Needed: a bracket that holds a robot's plastic front shell off the steel bulkhead behind it. Two are used, one each side, so 600 a year; one shape should serve both.

Datum: the bulkhead's front face on the centreline, level with the middle of the shell's screws. The shell's inner face is 101.9 mm ahead. Its two M4 screws on each side are 185 mm out, 80 mm above and 80 below the datum, and are driven from the front with no access behind. Electronic units on the bulkhead leave free the space from 159 to 196 mm out. Cables cross it sideways, 31 to 71 mm ahead of the bulkhead and from 20 below to 52 above the datum. Slots let cables through the bulkhead from 185 to 225 mm out: one from 144 to 36 mm below the datum, one from 96 to 204 above, on each side.

Someone may bump the shell: reckon with 50 N sideways on each bracket. The space is dry.

A C-shaped bracket does this with two folds. I cut it from 1.9 mm DC01 by laser, spot-weld its foot to the bulkhead, and then powder coat the two together.

The web stands 168 mm out. From it a 22 mm foot lies on the bulkhead and a 27 mm flange meets the shell, both turned outward and both clear of the units. But a foot that wide from end to end would reach 190 mm out, so its bare edge would stand 5 mm into the lower cable slot and could chafe the leads there. So I cut the foot back to 15 mm wide from 34 mm above and below its middle out to both ends, where it stops 2 mm short of the slots; the 68 mm between stays 22 mm wide for the welds. At 204 mm the bracket is tall enough to hold both screws, with 22 mm beyond each. It is the same above and below its middle, so turned over it fits the other side.

The flange has two 5.4 mm holes for M4 clinch nuts, as nobody can hold a nut behind it.

A window in the web, 52 × 110 mm with 15 mm corners, lets the cables through. It leaves 94 mm of web, and 102 within its rear corners. There, 72 mm behind the shell, the web is stressed most: 50 N sideways gives 3,600 / (102 × 1.9² / 6) = 59 MPa. The cut-back foot is stressed more, since its welds hold only the middle 68 mm. Reckoning with no more than that width at its fold, 102 mm behind the shell, I get 5,100 / (68 × 1.9² / 6) = 125 MPa. DC01 may yield from 140 MPa, so it stands both.

CAD program (CadQuery, mm):

```python
"""Stay. Stands the front shell off the bulkhead. Drawn for the side where x points outward; the shell lies toward -y.
The origin is on the bulkhead's front face at the web's inner side, 168 out from the centreline, level with the middle of the shell's screws."""

import cadquery as cq

WALL = 3.5  # formed ABS covers
FACE_Y = -385
PANEL_SUNK = 3
PANEL_SCREW_X = 188
SHELL_SCREW_Z = (570, 730)
SHEET = 1.9
BEND_R = 2.5
TUBE = 25.4
CLINCH_HOLE = {4: 5.4, 5: 6.4}
POST_Y = (-262, 300)
BULKHEAD_Y = POST_Y[0] - TUBE / 2 - SHEET
STAY_X = 168
STAY_Z = (548, 752)

SHELL_SCREWS = [(PANEL_SCREW_X - 3, z) for z in SHELL_SCREW_Z]
SUNK_Y = FACE_Y + PANEL_SUNK

depth, half = BULKHEAD_Y - (SUNK_Y + WALL), (STAY_Z[1] - STAY_Z[0]) / 2
outer_r = BEND_R + SHEET

stay = (
    cq.Workplane("XY", origin=(0, 0, -half))
    .moveTo(22, 0)
    .lineTo(outer_r, 0)
    .tangentArcPoint((0, -outer_r), relative=False)
    .lineTo(0, -depth + outer_r)
    .tangentArcPoint((outer_r, -depth), relative=False)
    .lineTo(27, -depth)
    .lineTo(27, -depth + SHEET)
    .lineTo(outer_r, -depth + SHEET)
    .tangentArcPoint((SHEET, -depth + outer_r), relative=False)
    .lineTo(SHEET, -outer_r)
    .tangentArcPoint((outer_r, -SHEET), relative=False)
    .lineTo(22, -SHEET)
    .close()
    .extrude(2 * half)
)

window = (
    cq.Workplane("YZ", origin=(-5, -depth / 2, 0))
    .rect(depth - 50, 110)
    .extrude(10)
    .edges("|X")
    .fillet(15)
)

# the foot stops 2 short of the bulkhead's cable slots
notch_z = (34 + half + 1) / 2
notches = (
    cq.Workplane("XZ", origin=(0, 1, 0))
    .pushPoints([(19, -notch_z), (19, notch_z)])
    .rect(8, half + 1 - 34)
    .extrude(SHEET + 2)
)

holes = (
    cq.Workplane("XZ", origin=(0, -depth, 0))
    .pushPoints([(x - STAY_X, z - sum(STAY_Z) / 2) for x, z in SHELL_SCREWS])
    .circle(CLINCH_HOLE[4] / 2)
    .extrude(-SHEET)
)

result = stay.cut(window).cut(notches).cut(holes)
```
